- Joins the upper end of an air muscle to the link that pulls a robotic finger; 50 a year.
- Datum: the link's pin, which crosses the muscle's axis at right angles. The pin is 2.95 mm in diameter with a running length of 4.1, and this part swings on it. That length lies between a 5 mm collar, 1.5 thick, with the 5.5 mm wide link behind it, and an O-ring 6 mm outside.
- The muscle's 6 mm stem enters from below through a screw-in cartridge, M10 x 0.75. The cartridge's thread is 4 long and its body 6.2, with a 9 mm nose. The stem reaches 9.5 above the cartridge's seat face.
- Above the cartridge an O-ring, 5.8 x 1.5, seals the stem. It mustn't take side load.
- Pull 44 N, air at 0.3 MPa.
- A cover is 9.5 from the muscle's axis. The part moves with the finger, so it should be light.

Most of this part is a round seat, so it is turned from acetal bar; flats and pin hole are milled afterwards. Acetal is light and turns on the steel pin without a bush.

The body is 12 mm in diameter, which leaves 1 mm of wall round the M10 thread and 3.5 mm to the cover. Muscle and air together load that wall with 61 N on 35 mm², or 1.8 MPa. Above the thread an 8.5 mm gland squeezes the O-ring by a sixth. Above that, the stem's nose stands in a 6.05 mm guide bore, so cartridge and bore take the side load.

Above the seat the body tapers, and two flats leave a tongue 4 mm thick, which fits the pin with 0.1 mm of play. The flats' blend is 1.5 mm, so that it begins 2.5 mm below the pin's axis, just where the pin's collar ends. A 2 mm blend would begin 2 mm below the axis, and the collar would meet it 0.06 mm off the flat, which would leave only 0.04 mm of play. The pin presses on the tongue with 44 / (3 x 4) = 3.7 MPa. The seat face is 15 mm below the pin, which leaves 4 mm of solid material between stem and pin hole.

The part in build123d (millimetres):

```python
"""Muscle cap. The pin runs along x through the origin; the push-in cartridge is screwed in from below. The cap's wall bears 1.8 MPa."""

from build123d import *

PLATE = 4  # thickness of the tongue
RUN = 0.05  # running clearance, added to the guide bore
PIN_D = 3
CAP_D, CAP_FACE, CAP_SHOULDER, CAP_LUG_R, CAP_FLATS, CAP_BLEND = 12, 15, 5, 4, 4, 1.5  # the blend begins 2.5 below the pin's axis, clear of the pin's 5 mm collar
RIM_R = 0.6  # the rounded rim at the seat face
CARTRIDGE_D = 10
CARTRIDGE_PITCH = 0.75
CARTRIDGE_L = 6.2
SEAT_THREAD = 5
GLAND_D = 8.5
GLAND_DEEP = 1.9
GLAND_LEAD = 0.1
SEAT_LEAD = 0.2
STEM_D = 6
STEM_IN = 9.5
GUIDE_D = STEM_D + RUN  # the stem's nose stands in this bore, so that the cartridge and the bore take its side load and the O-ring none


def half_section(profile):
    """A turned piece's half section from its (radius, z) corners. A third figure is the radius of an arc to that corner, negative if it runs clockwise."""
    with BuildSketch(Plane.XZ, mode=Mode.PRIVATE) as sketch:
        with BuildLine():
            for start, (r, z, *arc) in zip([profile[-1], *profile], profile):
                RadiusArc(tuple(start[:2]), (r, z), -arc[0]) if arc else Line(tuple(start[:2]), (r, z))
        make_face()
    return sketch.sketch


def turned(profile):
    with BuildPart(mode=Mode.PRIVATE) as piece:
        revolve(half_section(profile), Axis.Z)
    return piece.part


def seat_bores():
    """The half section of a cartridge's seat below its thread: the O-ring's gland with its lead-in, then the guide for the stem's nose."""
    gland, guide, floor = GLAND_D / 2, GUIDE_D / 2, -CARTRIDGE_L - GLAND_DEEP
    return [(gland + GLAND_LEAD, -CARTRIDGE_L), (gland, -CARTRIDGE_L - GLAND_LEAD), (gland, floor), (guide, floor), (guide, -STEM_IN)]


def cartridge_seat():
    """A tapped seat from z = 0 downward."""
    r, core = CARTRIDGE_D / 2, (CARTRIDGE_D - CARTRIDGE_PITCH) / 2
    return turned([(0, 0), (r + SEAT_LEAD, 0), (r, -SEAT_LEAD), (r, -SEAT_THREAD), (core, -SEAT_THREAD), (core, -CARTRIDGE_L), *seat_bores(), (0, -STEM_IN)])


r = CAP_D / 2
with BuildPart() as cap:
    revolve(half_section([(0, -CAP_FACE), (r - RIM_R, -CAP_FACE), (r, RIM_R - CAP_FACE, RIM_R), (r, -CAP_SHOULDER), (CAP_LUG_R, 0), (0, CAP_LUG_R, CAP_LUG_R)]), Axis.Z)
    with Locations(Pos(0, 0, -CAP_FACE) * Rot(180, 0, 0)):
        add(cartridge_seat(), mode=Mode.SUBTRACT)
    with BuildSketch(Plane.XZ):
        with Locations(*[(side * (PLATE / 2 + CAP_D / 2), CAP_D / 2 - CAP_FLATS) for side in (-1, 1)]):
            RectangleRounded(CAP_D, CAP_D, CAP_BLEND)
    extrude(amount=CAP_D, both=True, mode=Mode.SUBTRACT)
    Cylinder(PIN_D / 2, CAP_D, rotation=(0, 90, 0), mode=Mode.SUBTRACT)

result = cap.part
```
